The rear end of the satellite's box needs a closing plate. Datum is the body's axis; seen from outside, x is right and y up.

**Frame:** decks lie at y = ±45.5, with M3 holes at x = ±30 and ±82. A side wall at x = -105 has M3 holes at y = ±28, and a mid wall has M3 threads at (0, ±22). Rails fill the right-hand corners beyond x = 105.1, |y| = 41.5.

**Boom:** a folded boom slides out through the plate, filling x 6 to 102 and y 6 to 26, then swings away to the right.

**Fittings:** a 13.9 mm probe guide at (94, -16), with M2.5 screws 9.5 mm to each side; M6 switches at (-92, ±33) and (-50, 33); an antenna at (-84, 0), with M2 screws at ±11 and an 8 mm lead grommet; inside, a torque rod with M2.5 screws at (-68, ±31). A stowed fold, its middle behind (38, -16), must be visible.

The probe loads its guide with 12 N at launch. Two plates a year.

Most of this plate is set by what passes through it or bolts to it. I mill it from 6061-T6, 6 mm thick. That leaves 1.5 mm each side of the M3 threads in its edges, and gives the M6 switches a full 6 mm of thread.

The boom's opening is a slot 24 mm high from x = 5, so the boom has 2 mm above and below and 1 mm at its inner side. The slot runs out through the right edge, because a closed window would trap the links when they swing away.

On the right the plate narrows to ±40.8 mm and reaches x = 113 between the rails, which brings metal round the probe guide's outer screw, at x = 103.5 mm. A 14 x 24 mm window, from x = 21 to 35 mm, shows the left side of the stowed fold straight on; its middle, at x = 38 mm, and the rest are seen at a slant. The two mid-wall screws are countersunk on the outside.

CAD program (CadQuery, mm):

```python
"""Rear plate."""

import math
import cadquery as cq

WIDTH = 227.3
RAIL = 8.5
DECK_IN = 45.5
PLATE_T = 6
PLATE_LEFT, PLATE_RIGHT, EAR_HALF = -105, 113, 40.8
CLEAR = {2: 2.4, 2.5: 2.9, 3: 3.4}  # ISO 273 clearance holes
PITCH = {2: 0.4, 2.5: 0.45, 3: 0.5, 6: 1}
SINK = 2.24  # ISO 10642 head, in diameters
LEAD_IN = 0.3
THREAD_DEPTH = 7
PLATE_SCREW_X = (-82, -30, 30, 82)
WALL_END_Z = (-22, 22)
SIDE_END_Z = (-28, 28)
BOOM_X, BOOM_Z = 14, 16
FOLDS = (237, 510, 843, 1116, 1389)  # hinge centres along the boom
FOLD_PITCH = 16
SLOT_H, SLOT_X = 24, 5
VENT_X, VENT_W = 28, 14
CONE_X = BOOM_X + len(FOLDS) * FOLD_PITCH
CONE_D = 14
CONE_SCREW = 9.5
SENSOR_SCREW = 11
PLUG_HOLE = 8
SEPARATION_AT = ((-92, 33), (-92, -33), (-50, 33))
GNSS_AT = (-84, 0)
TORQUER_L = 62
TORQUER_Z_AT = (-68, 0)


def aim(point, way):
    """A place at point whose Z looks along way."""
    return cq.Plane(origin=point, normal=way).location


def beside(centre, offset):
    return [(centre[0] - offset, centre[1]), (centre[0] + offset, centre[1])]


def blind(d, depth, core, extra):
    """A blind hole down from z = 0: d to depth, then its drill goes on by extra and ends in its point."""
    r = core / 2
    return (
        cq.Workplane("XZ")
        .polyline([
            (0, 0),
            (d / 2, 0),
            (d / 2, -depth),
            (r, -depth),
            (r, -depth - extra),
            (0, -depth - extra - r * math.tan(math.radians(31))),
        ])
        .close()
        .revolve(360, (0, 0, 0), (0, 1, 0))
    )


def tapped(d, depth=THREAD_DEPTH):
    return blind(d, depth, d - PITCH[d], 2 * PITCH[d])


def end_plate(m2, m2_5, m6, leads):
    """An end plate with its boom's slot, an inspection window on the other boom's stowed fold, and the seat of that boom's cone; z = 0 is its inside."""
    rail = WIDTH / 2 - RAIL - 0.65
    plate = (
        cq.Workplane("XY")
        .polyline([
            (PLATE_LEFT, -DECK_IN),
            (rail, -DECK_IN),
            (rail, -EAR_HALF),
            (PLATE_RIGHT, -EAR_HALF),
            (PLATE_RIGHT, EAR_HALF),
            (rail, EAR_HALF),
            (rail, DECK_IN),
            (PLATE_LEFT, DECK_IN),
        ])
        .close()
        .extrude(PLATE_T)
        .edges("|Z")
        .edges(cq.selectors.BoxSelector((rail - 1, -EAR_HALF - 1, -1), (rail + 1, EAR_HALF + 1, PLATE_T + 1)))
        .fillet(1.8)
    )

    windows = (
        cq.Sketch()
        .push([(SLOT_X + WIDTH / 2, BOOM_Z)])
        .rect(WIDTH, SLOT_H)
        .reset()
        .push([(VENT_X, -BOOM_Z)])
        .rect(VENT_W, SLOT_H)
        .reset()
        .vertices()
        .fillet(3)
    )
    plate = plate.cut(cq.Workplane("XY").placeSketch(windows).extrude(PLATE_T))

    plate = (
        plate.copyWorkplane(cq.Workplane("XY", origin=(0, 0, PLATE_T)))
        .pushPoints([(CONE_X, -BOOM_Z)])
        .cskHole(CONE_D, CONE_D + 2 * LEAD_IN, 90)
        .pushPoints([(0, z) for z in WALL_END_Z])
        .cskHole(CLEAR[3], SINK * 3, 90)
    )
    for d, spots in ((2, m2), (2.5, m2_5 + beside((CONE_X, -BOOM_Z), CONE_SCREW)), (6, m6), (PLUG_HOLE, leads)):
        plate = plate.pushPoints(spots).hole(d)

    screw = tapped(3).val()
    places = [aim((x, s * DECK_IN, PLATE_T / 2), (0, s, 0)) for x in PLATE_SCREW_X for s in (-1, 1)]
    places += [aim((PLATE_LEFT, z, PLATE_T / 2), (-1, 0, 0)) for z in SIDE_END_Z]
    for place in places:
        plate = plate.cut(cq.Workplane(obj=screw.moved(place)))
    return plate


torquer = [(TORQUER_Z_AT[0], TORQUER_Z_AT[1] + s * TORQUER_L / 2) for s in (-1, 1)]

result = end_plate(beside(GNSS_AT, SENSOR_SCREW), torquer, list(SEPARATION_AT), [GNSS_AT])
```
